A sealed outdoor box of welded aluminium sheet needs a rim at its open front, on which a screwed cover seals. Sizes are in mm from the cover's centre.

- The box's front edge is 590 × 512 outside, with 2 mm walls and corners of R15. Its centre lies 3.5 above the cover's. The opening inside the walls stays free.
- The cover is a shallow pan, 666 × 579 inside with corners of R38. The rim goes into it with at least 2 play all round.
- Six M6 screws come from the front at (±311, ±267.5) and (±318, 0). The cover's screw seats bear on the rim there.
- A foam gasket lies on the 10 mm next to the box's outside and presses with 0.35 N/mm.
- The box's back, made in the same shop, is a 3 mm aluminium plate, 586 × 508 with corners of R13.
- 4,000 a year.

The rim has to be flat, weldable to the box and stiff enough for a gasket. I make it a plain frame of 3 mm 5052 sheet, blanked and pierced at one stroke, then welded and powder coated with the box.

The outside is 660 × 573 with R35 corners, which leaves 3 mm to the cover all round. The window is 586 × 508 with R13 corners, flush with the inside of the walls, so the frame sits on their edges for the weld. Its slug therefore has the outline and gauge of the box's back.

The rim bends most at the screws. The foam's 0.35 × 2,200 = 770 N puts about 130 N on each, up to 28 mm outside the wall at the lower corners: 3.6 N·m on some 50 mm of rim, or 48 MPa in 3 mm sheet.

Three millimetres would hold only three turns of an M6 thread. The six holes are 8.7 mm instead, for clinch nuts pressed in from behind.

The part in CadQuery (millimetres):

```python
"""Box flange."""

import cadquery as cq

HEIGHT = 640
WIDTH = 670
SHEET = 2
PLATE = 3
CLINCH = {4: (5.4, 7.9, 2), 5: (6.4, 8.7, 2), 6: (8.7, 11, 4)}  # clinch nuts: hole, body, height
BOX_H = 512
BOX_R = 15
BOX_LOW = 96
BOX_W = 590
BOX_Z = BOX_LOW + BOX_H / 2
COVER_H = 583
COVER_R = 40
COVER_Z = HEIGHT - COVER_H / 2
COVER_SCREWS = [(s * y, z) for s in (-1, 1) for y, z in ((311, -267.5), (318, 0), (311, 267.5))]  # from the cover's middle
FLANGE_INSET = 5

opening = (
    cq.Workplane("XY", origin=(0, BOX_Z - COVER_Z, 0))
    .rect(BOX_W - 2 * SHEET, BOX_H - 2 * SHEET)
    .extrude(PLATE)
    .edges("|Z")
    .fillet(BOX_R - SHEET)
)

flange = (
    cq.Workplane("XY")
    .rect(WIDTH - 2 * FLANGE_INSET, COVER_H - 2 * FLANGE_INSET)
    .extrude(PLATE)
    .edges("|Z")
    .fillet(COVER_R - FLANGE_INSET)
    .cut(opening)
    .faces(">Z")
    .workplane(origin=(0, 0, 0))
    .pushPoints(COVER_SCREWS)
    .hole(CLINCH[6][0])
)

result = flange
```
